Behind a robot's display sits a part that presses it home, blocks its stray light and bears the main board. Millimetres; x, y from the face's centre, z backward.

Frame: bosses end at z 8.45, for 2x6 screws at (±9, ±28); 2.3 pins at (±18, -28) reach z 11; 6.1 posts pass at (±27, ±27); inside width 75. Four ribs, each 30 long at the middle of one side of the display, rise from the floor at z 4.4 and end at z 5.95.

Display: 60.5x43, centred at x 2.25, back at z 6.35. A foam band round the picture fills the space behind it and pushes back with 14 N. A flex 6.5 wide runs backward at x 32.5, y 0.

Main board: front face z 15, 1.2 thick; 2x6 screws at (0, 27), (-18, -19), (20, -19); 2.1 locating holes at (-18, 27), (26, 14).

Dry rooms; 5,000 a year.

Fourteen newtons is little, so light and layout shape this part more than strength does. It is a 2 mm plate in black ABS, 71 x 68 mm, with its corners cut back to clear the four posts by about 0.5 mm.

Toward the display a fence runs round the panel. Along the frame's ribs it is 2.3 mm high and ends 0.2 mm behind them, so the two nearly close the light's way out without fighting over the height. Round the corners there are no ribs, and a fence of that height would stop 1.75 mm short of the frame's floor and let light out past the display's edge. So there it reaches z 4.6, 0.2 mm off the floor, which makes it 3.85 mm high. This deeper part stops 0.5 mm short of each rib's end, so that they can't collide; a slit of that width is all that stays open there. A notch about 9.4 mm wide in one edge lets the flex through.

On the other side three standoffs lift the board to z 15, and two pins of 1.8 mm locate it, so the screws only clamp. The frame's screws have their heads sunk by 0.3 mm, which gives 4.3 mm of grip, over two diameters.

Everything points along z, so a plain two-part mould makes it, parted at the plate's back.

The model, in CadQuery:

```python
"""Carrier. Presses the display's rim onto the frame's shelf, shields its light, and carries the main board."""

import math
import cadquery as cq

DRAFT, FRAME_DRAFT, PIN_DRAFT, EDGE_DRAFT = 1, 1.5, 0.5, 3
LEAD_IN = 0.3
WALL = 2
RIB, ROOT_R = 1.2, 0.5
PLAY = 0.15  # a side, round pins; the fence adds it to the display's play
LENS_T = 2.2
TAPE_T = 0.2
LEDGE_Z = LENS_T + TAPE_T
FLOOR_Z = LEDGE_Z + WALL
PANEL_W, PANEL_H, PANEL_T, PANEL_X = 60.5, 43, 2.4, 2.25  # the driver's ledge lies to one side
PANEL_PLAY = 0.25
PANEL_RIB_L = 30  # the frame's ribs, one at the middle of each side
SHELF_T = 1.2
SHELF_Z = LEDGE_Z + SHELF_T
FOAM_SQUEEZE = 0.3
GASKET_T = 0.5
CUSHION_T = 3
PANEL_Z = SHELF_Z + GASKET_T * (1 - FOAM_SQUEEZE)
PANEL_BACK_Z = PANEL_Z + PANEL_T
FENCE_Z = PANEL_Z + 2  # the frame's ribs end here, and along them the carrier's fence ends 0.2 behind
FLEX_WAYS = 12
FLEX_PITCH = 0.5
FLEX_X = 32.5
FLEX_W = (FLEX_WAYS + 1) * FLEX_PITCH
PILOT_D = 1.6
CLEAR_D = 2.3
BOSS_D = 4.4
CARRIER_W, CARRIER_H, CARRIER_T = 71, 68, 2
CARRIER_Z = PANEL_BACK_Z + CUSHION_T * (1 - FOAM_SQUEEZE)
CARRIER_NOTCH = 23.5
CARRIER_SCREW_X, CARRIER_PIN_X, CARRIER_ROW_Y = 9, 18, 28
CARRIER_SCREWS = [(i * CARRIER_SCREW_X, j * CARRIER_ROW_Y) for j in (1, -1) for i in (-1, 1)]
CARRIER_PINS = [(i * CARRIER_PIN_X, -CARRIER_ROW_Y) for i in (-1, 1)]
PIN_D = 2.3
SPOT_D, SPOT_Z = 4.6, CARRIER_Z + 1.7  # the heads are sunk, so that each screw grips by two diameters
BOARD_T = 1.2
MAIN_Z = 15
MAIN_TOP_Z = MAIN_Z + BOARD_T
BOARD_R = 2
MAIN_SCREWS = [(0, 27), (-18, -19), (20, -19)]
BOARD_PINS, BOARD_PIN_D, BOARD_POST_D = [(-18, 27), (26, 14)], 2.1, 3.2


def tan(degrees):
    return math.tan(math.radians(degrees))


def notched_plate(width, height, notch):
    """A plate whose corners make room for the four towers."""
    w, h, n = width / 2, height / 2, notch
    points = [
        (w, -n), (w, n), (n, n), (n, h), (-n, h), (-n, n),
        (-w, n), (-w, -n), (-n, -n), (-n, -h), (n, -h), (n, -n),
    ]
    return cq.Sketch().polygon(points + points[:1]).vertices().fillet(BOARD_R).reset()


def rounded_rect(width, height, r):
    return cq.Sketch().rect(width, height).vertices().fillet(r).reset()


def peg(places, d, tip_z, root_z, draft=DRAFT):
    """Drafted round bosses, or cores of holes: d across at tip_z, and wider toward root_z."""
    height = abs(root_z - tip_z)
    tip, root = d / 2, d / 2 + height * tan(draft)
    radii = (tip, root) if tip_z < root_z else (root, tip)
    cone = cq.Solid.makeCone(*radii, height)
    return (
        cq.Workplane(origin=(0, 0, min(tip_z, root_z)))
        .pushPoints(places)
        .eachpoint(lambda loc: cone.moved(loc), useLocalCoordinates=True)
    )


def round_roots(body, places, z):
    """Fillets the feet of the bosses that stand at these places on the face at z."""

    def is_foot(edge):
        c = edge.Center()
        return abs(c.z - z) < 0.01 and any(math.hypot(c.x - x, c.y - y) < 0.01 for x, y in places)

    return body.edges().filter(is_foot).fillet(ROOT_R)


def pilot(body, places, mouth_z, floor_z):
    """Cored pilot holes for the screws, with their lead-in."""
    lead_z = mouth_z + math.copysign(1.5 * LEAD_IN, floor_z - mouth_z)
    return (
        body.cut(peg(places, PILOT_D, floor_z, mouth_z, PIN_DRAFT))
        .cut(peg(places, PILOT_D - LEAD_IN, lead_z, mouth_z, 45))
    )


back_z = CARRIER_Z + CARRIER_T
fence_w, fence_h = PANEL_W + 2 * (PANEL_PLAY + PLAY), PANEL_H + 2 * (PANEL_PLAY + PLAY)

carrier = (
    cq.Workplane(origin=(0, 0, back_z))
    .placeSketch(notched_plate(CARRIER_W, CARRIER_H, CARRIER_NOTCH))
    .extrude(-CARRIER_T, taper=FRAME_DRAFT)
)

# fence round the display, down to 0.2 off the frame's floor
fence = (
    cq.Workplane(origin=(PANEL_X, 0, CARRIER_Z))
    .placeSketch(rounded_rect(fence_w + 2 * RIB, fence_h + 2 * RIB, 1.6))
    .extrude(FLOOR_Z + 0.2 - CARRIER_Z, taper=DRAFT)
)
fence_room = (
    cq.Workplane(origin=(PANEL_X, 0, FLOOR_Z))
    .placeSketch(rounded_rect(fence_w + 0.1, fence_h + 0.1, 0.8))
    .extrude(CARRIER_Z - FLOOR_Z, taper=DRAFT)
)
carrier = carrier.union(fence).cut(fence_room)
inner_x, inner_y = (fence_w + RIB) / 2, (fence_h + RIB) / 2
carrier = carrier.edges(
    cq.selectors.BoxSelector(
        (PANEL_X - inner_x, -inner_y, CARRIER_Z - 0.1),
        (PANEL_X + inner_x, inner_y, CARRIER_Z + 0.1),
        boundingbox=True,
    )
).fillet(ROOT_R)

# room in the fence for the frame's ribs, and 0.5 past each end
rib_room = PANEL_RIB_L + 2 * 0.5
for width, height in [(fence_w + 4 * RIB, rib_room), (rib_room, fence_h + 4 * RIB)]:
    carrier = carrier.cut(
        cq.Workplane(origin=(PANEL_X, 0, FLOOR_Z))
        .rect(width, height)
        .extrude(FENCE_Z + 0.2 - FLOOR_Z, taper=DRAFT)
    )

# way for the flex
carrier = carrier.cut(
    cq.Workplane(origin=(FLEX_X + 2, 0, FLOOR_Z))
    .placeSketch(rounded_rect(8, FLEX_W + 3, 1))
    .extrude(back_z - FLOOR_Z, taper=DRAFT)
)

# standoffs for the board
carrier = carrier.union(peg(MAIN_SCREWS, BOSS_D, MAIN_Z, back_z))
carrier = round_roots(carrier, MAIN_SCREWS, back_z)
carrier = pilot(carrier, MAIN_SCREWS, MAIN_Z, CARRIER_Z)

# two pins that locate it
carrier = carrier.union(peg(BOARD_PINS, BOARD_POST_D, MAIN_Z, back_z))
carrier = round_roots(carrier, BOARD_PINS, back_z)
carrier = carrier.union(peg(BOARD_PINS, BOARD_PIN_D - 2 * PLAY, MAIN_TOP_Z + 2 * LEAD_IN, MAIN_Z))
carrier = carrier.edges(">Z").chamfer(LEAD_IN)

# holes for screws and pins
carrier = (
    carrier.cut(peg(CARRIER_SCREWS, CLEAR_D, SPOT_Z, CARRIER_Z, EDGE_DRAFT))
    .cut(peg(CARRIER_SCREWS, SPOT_D, SPOT_Z, back_z, EDGE_DRAFT))
    .cut(peg(CARRIER_PINS, PIN_D + 2 * PLAY, back_z, CARRIER_Z, EDGE_DRAFT))
)

result = carrier
```
